- Two of these levers, one above the other, let a hydraulic cylinder swing a collecting arm on a felling head.
- Datum: the axis of the arm's upright tube, 52 mm outside.
- The cylinder's 25 mm pin is parallel to it, 95 mm away.
- The cylinder's eye works in a 30 mm gap between the two levers.
- The pin is kept by a flag with one M8 screw, 32 mm from the pin toward the tube.
- Load: the cylinder pushes with 31.4 kN on the pair when a knock lifts the 250 bar valve; it pulls with less.
- Outdoor use, greased pin.
- 240 a year for 60 heads.

Each lever takes half the knock, 15.7 kN. I cut it from 12 mm S355 plate. The 1 mm lead-ins at both ends of the bore leave 10 mm to carry the pin, which then bears with 15,700 / (25 × 10) = 63 MPa.

The outline is a belt round two circles: R38 at the tube, R30 at the pin. It is about 72 mm deep where it leaves the tube, and the bending stress there is 15,700 × 69 / (12 × 72² / 6) = 104 MPa.

The tube's hole is cut 0.4 mm over size, so the lever slides along the tube to its height before it is welded. The pin bore is finished after welding, through both levers at once, because the weld would pull two finished bores out of line. Both levers have the tapped M8 hole, so there is only one piece to cut.

CAD program (OpenSCAD, mm):

```openscad
// Arm lever.

$fn = 96;

LEAD = 1;  // lead-in chamfer of bores, pins and tubes
SLIP = 0.4;  // round a tube or stud in a cut hole that it is welded into
PLATE = 12;
LUG_R = 30;
SMALL_PIN_D = 25;
ARM_TUBE_D = 52;
ARM_ROOT_R = 38;
ARM_LEVER = 95;

// The keeper that is welded on a pin's spigot and screwed to the lug.
SMALL_FLAG_REACH = 32;
SMALL_FLAG_M = 8;

eps = 0.01;

// The face inside a belt round these circles, each [x, y, r].
module outline(circles) {
    hull()
        for (c = circles)
            translate([c[0], c[1]])
                circle(c[2]);
}

module hole(d) {
    translate([0, 0, -eps])
        cylinder(d = d, h = PLATE + 2 * eps);
}

// Through bore with a lead-in at both ends.
module pin_bore(d) {
    r = d / 2;
    mouth_r = r + LEAD + eps;
    rotate_extrude()
        polygon([
            [0, -eps],
            [mouth_r, -eps],
            [r, LEAD],
            [r, PLATE - LEAD],
            [mouth_r, PLATE + eps],
            [0, PLATE + eps]
        ]);
}

module lever() {
    difference() {
        linear_extrude(PLATE)
            outline([[0, 0, ARM_ROOT_R], [ARM_LEVER, 0, LUG_R]]);
        hole(ARM_TUBE_D + SLIP);
        translate([ARM_LEVER, 0, 0])
            pin_bore(SMALL_PIN_D);
        translate([ARM_LEVER - SMALL_FLAG_REACH, 0, 0])
            hole(SMALL_FLAG_M);
    }
}

lever();
```
